Each wing of a small drone plugs into a nylon socket, and this part must hold it there until a finger releases it. Datum: connector centre on the socket's outer face, y aft, z outboard, in mm.

- Socket: inside width 12; plate's inner face at z −1.8, with slots 5.3 wide for the hooks; circuit board at z −8, y ±21. A rest at y 30.5 stops the part aft.
- Passing through: 4 mm posts at y ±17.5, a 6 mm spar at y −27, a 6 wide connector.
- The wing's hooks, 5 wide, span y −41.4 to −40 and 22.6 to 24, with their catching faces at z −4.4.
- A lug fills y −48 to −46, down to z −4.5.
- Spring: 2.6 inside, axis at z −6.3, pushing aft with 3.2 N, and 5.6 N after 2 of travel.
- Wing pull: 20 N.
- The finger reaches it beyond z −15.
- 20,000 a year.

One flat slider catches both hooks, so a single press frees the wing. It is 1.9 thick and 11.4 wide, with windows for the posts, spar and connector. Its edges at y −40.1 and 23.9 overlap the hooks by 1.3. After 2 of travel the long window's end meets a post, which is the forward stop.

Its inner face lies at z −3.8, leaving 0.6 to the hooks so that it can drop in while it rocks. Two rails reach to 0.2 from the board and guide it.

The 2.4 wide bar behind the long window takes 10 N over a 5.3 slot: 6.6 N mm / 1.44 mm³, about 5 MPa.

A 2 thick tab reaches to z −19 for the finger, with gussets behind it, and a 2.4 peg centres the spring. Acetal slides well on nylon and is injection-moulded with all these features in one piece.

The model, in CadQuery:

```python
"""Wing latch. A sprung slider that drops behind both barbs; its tab is pressed forward by a finger."""

import cadquery as cq

DRAFT = 1  # plastics
POST_D = 4
BARBS = (-39, 25)
LUG_SIZE = (2, 5)
ROOT_POST_Y = 17.5
ROOT_BOARD_OUT = 8
SOCKET_PLATE = 1.8
LATCH_THICK, LATCH_TRAVEL, LATCH_Y, LATCH_HALF, LATCH_TAB = 2, 2, (-44, 30.5), 5.7, 19
SPRING_D = 3.4
SPRING_DEEP = 6.3


def rectangles(centres, width, y0, y1, z):
    """Equal rectangles from y0 to y1 at height z, centred on the given x positions."""
    return (
        cq.Workplane("XY", origin=(0, (y0 + y1) / 2, z))
        .pushPoints([(x, 0) for x in centres])
        .rect(width, y1 - y0)
    )


top, low = -SOCKET_PLATE - 0.1, -SOCKET_PLATE - LATCH_THICK
catches = [y - LUG_SIZE[0] / 2 - 0.1 for y in BARBS]
sides = [side * (LATCH_HALF - 1.3 / 2) for side in (-1, 1)]

latch = rectangles([0], 2 * LATCH_HALF, *LATCH_Y, top).extrude(low - top)
for y0, y1 in ((catches[0], ROOT_POST_Y + POST_D / 2 + LATCH_TRAVEL), (catches[1], BARBS[1] + 1.3 + LATCH_TRAVEL)):
    latch = latch.cut(rectangles([0], 2 * 3.8, y0, y1, top).extrude(low - top))

# rails between the socket's plate and the board
rails = rectangles(sides, 1.3, *LATCH_Y, low).extrude(0.2 - ROOT_BOARD_OUT - low, taper=DRAFT)
tab = rectangles([0], 2 * LATCH_HALF, LATCH_Y[0], LATCH_Y[0] + 2, low).extrude(-LATCH_TAB - low, taper=DRAFT)

# gussets behind the tab
slope = (
    cq.Workplane("YZ")
    .polyline([(LATCH_Y[0], low), (LATCH_Y[0] + 11, low), (LATCH_Y[0], -LATCH_TAB)])
    .close()
    .extrude(LATCH_HALF, both=True)
)
gussets = (
    rectangles(sides, 1.3, LATCH_Y[0], LATCH_Y[0] + 12, low)
    .extrude(-LATCH_TAB - low, taper=DRAFT)
    .intersect(slope)
)

spring_peg = (
    cq.Workplane("XZ", origin=(0, LATCH_Y[0] + 0.2, -SPRING_DEEP))
    .circle((SPRING_D - 1) / 2)
    .extrude(1.4)
)

result = latch.union(rails).union(tab).union(gussets).union(spring_peg)
```
